The hood over one end of a moving gantry is high in front and lower behind, and a wall is needed where the two lengths meet, to keep iron dust out, 200 a year. Measured inward from their common outer side and up from the floor, the front hood's top is at 1045 mm with a 50 mm corner radius, is level to 104 mm and then slopes toward 964 mm at 174 mm, though its sheet ends at 123 mm; the rear hood's top is at 1000 mm with a 30 mm radius, and its slope runs from 136 mm to 955 mm height at 174 mm. The outer sides of both hoods reach down to 648 mm, and inside them the gantry's saddle comes within 10 mm of their outer face. A bellows ends 3 mm in front of the wall and a motor stands 27 mm behind it, sensor cables cross under it at up to 810 mm height, and the gantry accelerates at 0.7 g.

Between the two hoods a gap up to 45 mm high would let dust fall on the drive. I close it with a flat wall, laser-cut from 2 mm DC01, and weld both hoods against it.

Its upper outline repeats the outside of the higher hood: the 50 mm corner, the level top and the slope, which it carries on to its inner edge. The front hood butts on one face and the lower hood on the other, so the wall joins them as well as closing the step.

If it all ended at 830 mm, a slit 2 mm wide and 182 mm long would stay open below it between the hoods' outer sides. So a leg 6 mm wide runs down its outer edge to 648 mm, with both sides welded to it; the leg passes the saddle at 4 mm.

It has no flanges. The bellows is only 3 mm away in front, and a flat sheet also slides down easily between bellows and motor when the hood is lowered on.

Beside the leg, the wall is 174 mm wide and reaches down to 830 mm, far below the lower roof. That ties the hood's side to its top over 215 mm of height and keeps the section in shape. The sensor cables still pass beneath with 20 mm to spare.

The model, in FreeCAD:

```python
"""Hood step right. x = 0 is the machine's middle, so the hoods' outer side is at x = 1082; y runs to the rear, and z = 0 is the floor."""

import FreeCAD as App
import Part
from FreeCAD import Vector

SHEET = 2  # panels and covers
END_TOP = 830
HOOD_IN, HOOD_OUT = 908, 1082
HOOD_Y = (500, 778, 1130)
HOOD_Z = 1045
HOOD_R = 50
HOOD_SLOPE = (70, 81)
HOOD_HEM_Z = 648  # where the hoods' outer sides end
LEG_W = 6  # the leg closes the joint between these sides

HOOD_SHOULDER = [(HOOD_IN + HOOD_SLOPE[0], HOOD_Z), (HOOD_IN, HOOD_Z - HOOD_SLOPE[1])]

leg = [(HOOD_OUT - LEG_W, END_TOP), (HOOD_OUT - LEG_W, HOOD_HEM_Z), (HOOD_OUT, HOOD_HEM_Z)]
points = [(HOOD_IN, END_TOP), *leg, (HOOD_OUT, HOOD_Z), *HOOD_SHOULDER]
corners = [Vector(x, HOOD_Y[1] - SHEET, z) for x, z in points]
panel = Part.Face(Part.makePolygon(corners + corners[:1])).extrude(Vector(0, SHEET, 0))

# round the upper outer corner
corner = Vector(HOOD_OUT, HOOD_Y[1] - SHEET / 2, HOOD_Z)
result = panel.makeFillet(HOOD_R, [e for e in panel.Edges if e.CenterOfMass.distanceToPoint(corner) < 0.01])
Part.show(result)
```
